One part does two jobs at the rear of a fast hollow shaft: it clamps the bearings and rotor with about 630 N, at 3 N m, and it carries a magnet ring, 42.5 × 54 × 1, whose near face lies 6.1 mm behind the clamped bearing face, z = 0. The shaft offers a ground 25 mm journal down to z = −1.4 and an M24 × 0.5 thread from −2.4 to −4.7; the bearing's turning inner ring is 27.2 mm outside. It spins at 4,140 rpm within a 30 mm hole down to z = −2.5 and a 55 mm bore below that, while a slower 40 mm disc turns inside the magnet ring with its front face at z = −5.1; we build 1,000 a year.

A thread alone centres badly, and the magnet ring must run true. So the nut has a short bore of 25.02 that rides on the ground journal, with the thread behind it. The material is aluminium 7075: it does not disturb the magnets' field, and over 2.3 mm of engaged thread the shear is only 630 / (π × 24 × 2.3 / 2) = 7 MPa.

It is turned, with magnet seat, thread and the 25.02 bore in one chucking, since that bore centres the ring; a small boring bar reaches it through the thread. The 28 mm nose has a 0.4 chamfer, so it presses on the inner ring alone. From z = −3 the nut widens to 54, leaving 0.5 to the bore around it. Its web ends at −4.7, and a rim of 41 bore clears the slow disc by 0.5 around and 0.4 in front. A lip 0.6 high centres the glued ring. Two 2.5 mm holes on a 34 mm circle take a pin spanner. Threadlocker keeps the nut from working loose as the shaft reverses.

The part in OpenSCAD (millimetres):

```openscad
// Encoder nut.

$fn = 192;

LENGTH = 72.5;
LEAD = 0.3;  // lead-in on seats, pilots and holes
FLANGE_T = 3;
RING_T = 15;
SPLINE_T = 6;
BRIM_T = 3;
LAND_H = 1.5;
STACK = 10;
ROTOR_L = 11;
SHAFT_D = 25;
NUT_THREAD = 24;
// the end of the ground journal centres the nut and its magnet ring
NUT_PILOT_L = 1.4;
NUT_PLAY = 0.02;
REAR_SPACER_L = 2.5;
BEARING_W = 4;
STATOR_DOWN = 2.5;
DRIVER_T = 1.6;
SENSOR_T = 1;
STANDOFF_H = 4;
CHIP_H = 0.9;
SENSE_GAP = 0.4;
TRACK_T = 1;
MOTOR_TRACK = [42.5, 54];
NUT_NOSE_D = 28;
NUT_NOSE_H = 3;
NUT_RIM_BORE = 41;
NUT_LIP_H = 0.6;
SPANNER_PCD = 34;
SPANNER_HOLE_D = 2.5;
HUB_FLANGE_T = 1;
HUB_GAP = 0.4;
BOND = 0.05;  // play of a glued ring
XT30_H = 9.5;
Z_FLANGE = LENGTH - FLANGE_T;
Z_SPLINE = Z_FLANGE - SPLINE_T;
Z_RING_TOP = Z_SPLINE - LAND_H;
Z_RING = Z_RING_TOP - RING_T;
Z_HOUSING = Z_RING - BRIM_T;
Z_STATOR = Z_HOUSING - STATOR_DOWN - STACK;
Z_ROTOR = Z_STATOR + (STACK - ROTOR_L) / 2;
Z_NUT = Z_ROTOR - REAR_SPACER_L - BEARING_W;
Z_DRIVER = XT30_H;
Z_SENSOR = Z_DRIVER + DRIVER_T + STANDOFF_H;
Z_TRACK = Z_SENSOR + SENSOR_T + CHIP_H + SENSE_GAP;
Z_HUB = Z_TRACK + TRACK_T;
Z_NUT_BACK = Z_HUB + HUB_FLANGE_T + HUB_GAP;
eps = 0.1;

function point(corner) = [corner[0] / 2, corner[1]];
function toward(a, b, distance) = a + distance * (b - a) / norm(b - a);

// Corners [diameter, z] or [diameter, z, chamfer] of a closed half section, as points [radius, z].
function broken(corners) =
    let (n = len(corners))
    [for (i = [0 : n - 1])
        let (corner = corners[i], here = point(corner))
        each len(corner) > 2
            ? [for (j = [i + n - 1, i + 1]) toward(here, point(corners[j % n]), corner[2])]
            : [here]];

module half_section(corners) {
    polygon(broken(corners));
}

NUT_BACK = Z_NUT_BACK - Z_NUT;
NUT_SEAT = Z_HUB - Z_NUT;
NUT_PILOT_FOOT = -NUT_PILOT_L - LEAD;
NUT = [
    [NUT_THREAD, NUT_BACK, 0.1],
    [NUT_RIM_BORE, NUT_BACK],
    [NUT_RIM_BORE, NUT_SEAT - NUT_LIP_H],
    [MOTOR_TRACK[0] - BOND, NUT_SEAT - NUT_LIP_H, 0.2],
    [MOTOR_TRACK[0] - BOND, NUT_SEAT],
    [MOTOR_TRACK[1], NUT_SEAT],
    [MOTOR_TRACK[1], -NUT_NOSE_H, LEAD],
    [NUT_NOSE_D, -NUT_NOSE_H],
    [NUT_NOSE_D, 0, 0.4],
    [SHAFT_D + NUT_PLAY, 0, 0.15],
    [SHAFT_D + NUT_PLAY, NUT_PILOT_FOOT],
    [NUT_THREAD, NUT_PILOT_FOOT, 0.1]
];

module nut() {
    difference() {
        rotate_extrude() half_section(NUT);
        for (a = [0, 180])
            rotate(a)
                translate([SPANNER_PCD / 2, 0, NUT_BACK - eps])
                    cylinder(h = -NUT_NOSE_H - NUT_BACK + 2 * eps, d = SPANNER_HOLE_D);
    }
}

nut();
```
